- This post lifts a robot's cable conduit clear of the swinging arm. All eleven lines run up inside it, through a rubber grommet with a 24 mm bore. The grommet is pushed 12 mm into the post's foot, keeps the lines off the metal and needs a 27 mm bore.
- Heights are from the robot's mounting face; the post's axis is vertical.
- Below: an M36 x 1.5 thread through a deck, from z = 158.5 down to 146, with a 42 mm spot face round it.
- Above, at z = 252: an adapter with a 60 mm flange, a spigot 32 across and 2 long, and four M3 screws on a 51 mm circle.
- When the arm meets its end stop it is 29 mm from the axis, up to z = 241.
- Load: someone pulling the conduit sideways with 200 N at z = 320.
- Dry indoor air, in plain view. 400 a year.

Everything here is round about one axis, so the post is turned from 6061 bar, with only the four M3 holes drilled afterwards. It is powder coated because it shows. The thread, the shoulder's seat, the bore, the recess and the M3 holes are masked, as a coat of 0.06 to 0.1 mm would jam the thread and keep the adapter's spigot out.

The shank is 40 mm outside and 27 inside, and its shoulder sits on the 42 mm spot face. Between z = 234 and 245 a cone widens it to the 60 mm head that the adapter needs. At z = 241 the cone has a radius of 26.4 mm, still 2.6 mm clear of the arm's 29.

The threaded end is 13 mm long, 3 mm of it a relief under the shoulder, so that the shoulder seats fully. That relief is the weakest section, 33.8 mm outside. The pull gives 200 x 0.1645 = 33 N m there, or about 15 MPa, which is little for 6061-T6.

A recess 32 mm across and 2.5 deep centres the adapter, and its spigot doesn't touch the floor.

The model, in CadQuery:

```python
"""Conduit post."""

from math import radians, tan
import cadquery as cq

PITCH = {3: 0.5}

lead_in = 0.5
base_h = 160
spot_z = base_h - 1.5
post_tap_d = 36
post_d, post_bore, post_thread_l, post_cone_z, post_head, post_top = 40, 27, 13, (234, 245), 60, 252
adapter_spigot = (32, 2)
post_relief = (33.8, 3)  # behind the M36 x 1.5 thread
head_tap_d, head_tap_depth, head_tap_circle = 3, 5.5, 51


def chamfered(corners):
    """A half section (r, z); a third number is the chamfer of that corner."""
    points = []
    for before, corner, after in zip(corners[-1:] + corners[:-1], corners, corners[1:] + corners[:1]):
        here = cq.Vector(*corner[:2])
        points += [here + (cq.Vector(*p[:2]) - here).normalized() * corner[2] for p in (before, after)] if len(corner) > 2 else [here]
    return [(p.x, p.y) for p in points]


def revolved(corners):
    return cq.Workplane("XZ").polyline(chamfered(corners)).close().revolve(360, (0, 0), (0, 1))


def tapped(m, depth):
    """A blind tapped hole with its thread and drill point, mouth at the origin, going down."""
    r, drill_depth = (m - PITCH[m]) / 2, depth + 3 * PITCH[m]
    return revolved([(0, 0), (m / 2, 0), (m / 2, -depth), (r, -depth), (r, -drill_depth),
                     (0, -drill_depth - r / tan(radians(59)))])


def post_section(relief_d):
    foot, relief_z, floor = spot_z - post_thread_l, spot_z - post_relief[1], post_top - adapter_spigot[1] - 0.5
    return [(post_bore / 2, foot, 1), (post_tap_d / 2, foot, 1.2), (post_tap_d / 2, relief_z), (relief_d / 2, relief_z),
            (relief_d / 2, spot_z), (post_d / 2, spot_z), (post_d / 2, post_cone_z[0]), (post_head / 2, post_cone_z[1]),
            (post_head / 2, post_top, 0.3), (adapter_spigot[0] / 2, post_top, lead_in), (adapter_spigot[0] / 2, floor), (post_bore / 2, floor, lead_in)]


head_tap = tapped(head_tap_d, head_tap_depth).val()
post_head_taps = (
    cq.Workplane("XY", origin=(0, 0, post_top))
    .polarArray(head_tap_circle / 2, 45, 360, 4)
    .eachpoint(lambda loc: head_tap.moved(loc), True)
)

result = revolved(post_section(post_relief[0])).cut(post_head_taps)
```
